Design the top deck of a wheeled robot, a frame round a removable centre plate. Datum: body centre, x to the right as seen from in front of the robot, y rearward.

Below it:
- Two rails, 60 mm wide, centred on x = ±235, with M5 nuts at x = ±253, y = ±170 and ±510.
- A sheet band, 678 × 1,094 mm outside with 67 mm corners, which hangs from the deck by M5 nuts at (0, ±526.5) and (±318.5, ±330). The deck must cover its edge.

In it: the centre plate, 460 × 730 mm, centred on y = 135, with a 10 mm sealed gap all round.

On it:
- A lidar on four M4 screws, 92 mm square, about (270, −420).
- Four 22 mm panel buttons, with 18 mm of thread for a thick plate, at x = −300, y = −150, −70, 10 and 110.
- Leads for lidar, antenna and light at (175, −451), (298, −215) and (−27, −445), through 16 mm holes. The lidar's has a grommet; antenna and light are stuck over theirs.

Someone may lean on the edge with 500 N. Nothing may stand proud where cables slide. Indoors, dusty.

A top deck should be light, yet its edge hangs 78 mm beyond the rails. In 8 mm 5052-H32 plate, 500 N on a 100 mm length bends it with 500 × 78 / 1,067 = 37 MPa, which is comfortable. The weakest edge is at the rear, where only 41 mm of plate spans the 410 mm between the rails. Even if the screws did not clamp its ends, 500 N at its middle would bend it with 500 × 410 / 4 / 437 = 117 MPa, and with about 150 MPa at the countersink there. 5052-H32 yields at some 190 MPa, so it holds, but with far less to spare. The plate weighs about 8.3 kg; steel of that thickness would weigh nearly three times as much.

The outline is 686 × 1,102 mm with 71 mm corners, which covers the band by 4 mm all round. The opening is 480 × 750 mm, the centre plate plus its gap. Its long edges lie over the rails, so the deck rests on 25 mm of each.

Thickness also serves the fixings. The M5 heads sink 0.3 mm below the face in all 14 places, so a sliding cable finds nothing to catch on. The lidar's M4 threads are cut straight into the plate, two diameters deep.

Everything is flat, so one laser cut makes the outline and opening. Tapping, countersinking and powder coating follow.

The part in build123d (millimetres):

```python
"""Deck."""

from functools import cache
from build123d import *

DOWN = (Align.CENTER, Align.CENTER, Align.MAX)
SIDES = (-1, 1)
CLEAR = {2.5: 2.9, 3: 3.4, 4: 4.5, 5: 5.5, 6: 6.6, 8: 9}
SUNK_HEAD = 2.24  # ISO 10642, times the thread
SINK = 0.3  # sunk heads lie this far under the face
BODY_W = 664
BODY_L = 1080
CORNER_R = 60
SKIN_T = 1.5
DECK_Z, DECK_T, DECK_OVER = 572, 8, 11
FRAME_TOP = DECK_Z - DECK_T
BAND_OVER = 7
OPENING_W = 480
OPENING_FRONT = -240
OPENING_BACK = 510
PANEL_M = 5
BUTTON_X = -300
STOP_Y = 110
BUTTON_Y = (-150, -70, 10)
BUTTON_THREAD = 22
LIDAR_AT = (270, -420)
LIDAR_HOLES = 92
LIDAR_PLUG_Y = -31
LIDAR_LEAD_AT = (175, LIDAR_AT[1] + LIDAR_PLUG_Y)
STRIP_AT = (-27, -445)
ANTENNA_AT = (298, -215)
DECK_LEADS = [LIDAR_LEAD_AT, ANTENNA_AT, STRIP_AT]  # cable holes
DECK_SCREWS = [(x * 253, y) for x in SIDES for y in (-510, -170, 170, 510)]
LUG_HOLE = 19
LUG_Y = 330
GROMMET_HOLE = 16


def grid_points(width, length, x=0, y=0):
    return [(x + i * width / 2, y + k * length / 2) for i in SIDES for k in SIDES]


def on_face(points, z=0, flip=False):
    """Places on a level face; z of each points out of the metal."""
    return [Pos(x, y, z) * Rot(180 * flip, 0, 0) for x, y in points]


def half_section(*corners):
    """The sketch of a turned piece from its corners: (diameter, z) or (diameter, z, chamfer)."""
    spots = [Vector(c[0] / 2, c[1]) for c in corners]
    points = []
    for k, (spot, corner) in enumerate(zip(spots, corners)):
        beside = (spots[k - 1], spots[(k + 1) % len(spots)])
        points += [spot + (other - spot).normalized() * corner[2] for other in beside] if len(corner) > 2 else [spot]
    with BuildSketch(Plane.XZ) as section:
        with BuildLine():
            Polyline(points, close=True)
        make_face()
    return section.sketch


def drill(places, d, depth):
    with Locations(*places):
        Cylinder(d / 2, depth, align=DOWN, mode=Mode.SUBTRACT)


def countersink(places, m, depth):
    mouth = SUNK_HEAD * m + 2 * SINK
    with BuildPart() as hole:
        revolve(half_section((0, -depth), (CLEAR[m], -depth), (CLEAR[m], (CLEAR[m] - mouth) / 2), (mouth + 0.4, 0.2), (0, 0.2)), Axis.Z)
    add([at * hole.part for at in places], mode=Mode.SUBTRACT)


def front_face(x, z, out=0):
    """A place on the front skin; its x runs to the right, its y up and its z outward."""
    return Pos(x, -BODY_L / 2 - out, z) * Rot(90, 0, 0)


def rear_face(x, z, out=0):
    return Rot(0, 0, 180) * front_face(-x, z, out)


def side_face(side, y, z, out=0):
    return Pos(side * (BODY_W / 2 + out), y, z) * Rot(0, 0, 90 * side) * Rot(90, 0, 0)


LUG_NUT = Pos(LUG_HOLE, 0, 0) * Rot(90, 0, 0)
LUGS = [at * Rot(0, 90, 0) * Rot(180, 0, 0) for at in
        [face(0, FRAME_TOP, BAND_OVER - SKIN_T) for face in (front_face, rear_face)]
        + [side_face(side, end * LUG_Y, FRAME_TOP, BAND_OVER - SKIN_T) for side in SIDES for end in SIDES]]
LUG_SCREWS = [tuple((at * LUG_NUT).position)[:2] for at in LUGS]
LIDAR_SCREWS = grid_points(LIDAR_HOLES, LIDAR_HOLES, *LIDAR_AT)


@cache
def make_deck():
    with BuildPart() as deck:
        with BuildSketch():
            RectangleRounded(BODY_W + 2 * DECK_OVER, BODY_L + 2 * DECK_OVER, CORNER_R + DECK_OVER)
            with Locations((0, (OPENING_FRONT + OPENING_BACK) / 2)):
                RectangleRounded(OPENING_W, OPENING_BACK - OPENING_FRONT, 4, mode=Mode.SUBTRACT)
        extrude(amount=DECK_T)
        drill(on_face([(BUTTON_X, y) for y in (STOP_Y, *BUTTON_Y)], DECK_T), BUTTON_THREAD + 0.3, DECK_T)  # IEC 60947-5-1
        drill(on_face(DECK_LEADS, DECK_T), GROMMET_HOLE, DECK_T)
        drill(on_face(LIDAR_SCREWS, DECK_T), 4, DECK_T)
        countersink(on_face(DECK_SCREWS + LUG_SCREWS, DECK_T), PANEL_M, DECK_T)
    return deck.part


result = make_deck()
```
